The power transistors of a robot joint's drive board carry 16 A and must shed their heat into the metal plate below. This part makes that path and supports the board on one side. One design must serve two sizes of joint, 4,500 a year in all.

Take heights from the plate and radii from the shaft's axis.
- Board: underside at 18 mm, edge at radius 45. M3 screws pass through it into the plate at radius 37.5, at 30° and 150°.
- A soft thermal pad, 3 mm thick and 14 wide, lies under the transistors on radius 37.5, from 45° to 135° with its rounded ends.
- Turning parts reach radius 28.9.
- In the smaller joint, motor leads leave the plate at radius 31.5 and 90°, through a slot 11 mm long. They turn outward and need about 8 mm of height.
- That joint also has M3 cap heads, 5.5 × 3 mm, at radius 38.5, at 15°, 75° and 135°.

Heat and support share one piece: an arc of 6061-T6, cut from plate and milled on both sides. It is 14 mm wide on radius 37.5, so its inner edge clears the turning parts by 1.6 mm.

The arc is 15 mm high, which leaves the pad its 3 mm. Two 7 mm bosses go on to 18 and carry the board, so the screws clamp metal and the pad isn't crushed.

An arch 27 mm wide and 9 high lets the motor leads out and also clears the screw head at 75°. A pocket 7 mm across and 4 deep clears the one at 135°. The head at 15° lies just beyond the arc's rounded end.

The arch leaves a 6 × 14 mm section. Heat from its middle flows both ways: 0.0135 / (170 × 84e-6) / 2 = 0.5 K/W. The pad, at 3 W/mK, has about 1.3, so a thicker arch would gain little.

CAD program (CadQuery, mm):

```python
"""Heat bridge. It stands for two of a large board's standoffs, and leads the power stage's heat into the rear plate."""

from math import cos, radians, sin
import cadquery as cq

CLEARANCE = {3: 3.4, 4: 4.5, 5: 5.5, 6: 6.6, 8: 8.5}
LARGE_POSTS = 37.5
LARGE_BOARD = 45
ELBOW_PLATE_CIRCLE = 38.5
ELBOW_PLATE_SCREWS = range(15, 360, 60)
POSTS, POST_HEIGHT = (30, 150, 270), 18
LEAD_ANGLE = 90
BRIDGE_WIDTH, BRIDGE_BOSS, BRIDGE_ARCH, BRIDGE_POCKET = 14, 7, (27, 9), (7, 4)  # arch and pocket clear the elbow's motor leads and screws
PAD_T = 3


def polar(r, angle):
    return (r * cos(radians(angle)), r * sin(radians(angle)))


def arc_slot(r, middle, span, width):
    start, end = middle - span / 2, middle + span / 2
    inner, outer = r - width / 2, r + width / 2
    return (
        cq.Workplane("XY")
        .moveTo(*polar(outer, start))
        .threePointArc(polar(outer, middle), polar(outer, end))
        .tangentArcPoint(polar(inner, end), relative=False)
        .threePointArc(polar(inner, middle), polar(inner, start))
        .tangentArcPoint(polar(outer, start), relative=False)
        .close()
    )


BRIDGE_SPAN = POSTS[1] - POSTS[0]
BRIDGE_SCREWS = [polar(LARGE_POSTS, a) for a in POSTS[:2]]
BRIDGE_POCKET_AT = polar(ELBOW_PLATE_CIRCLE, ELBOW_PLATE_SCREWS[2])

arch = cq.Workplane("XY").box(BRIDGE_ARCH[0], 2 * LARGE_BOARD, BRIDGE_ARCH[1], centered=(True, True, False))

result = (
    arc_slot(LARGE_POSTS, LEAD_ANGLE, BRIDGE_SPAN, BRIDGE_WIDTH)
    .extrude(POST_HEIGHT - PAD_T)
    .pushPoints(BRIDGE_SCREWS)
    .circle(BRIDGE_BOSS / 2)
    .extrude(POST_HEIGHT)
    .pushPoints(BRIDGE_SCREWS)
    .circle(CLEARANCE[3] / 2)
    .cutThruAll()
    .cut(arch)
    .pushPoints([BRIDGE_POCKET_AT])
    .circle(BRIDGE_POCKET[0] / 2)
    .cutBlind(BRIDGE_POCKET[1])
)
```
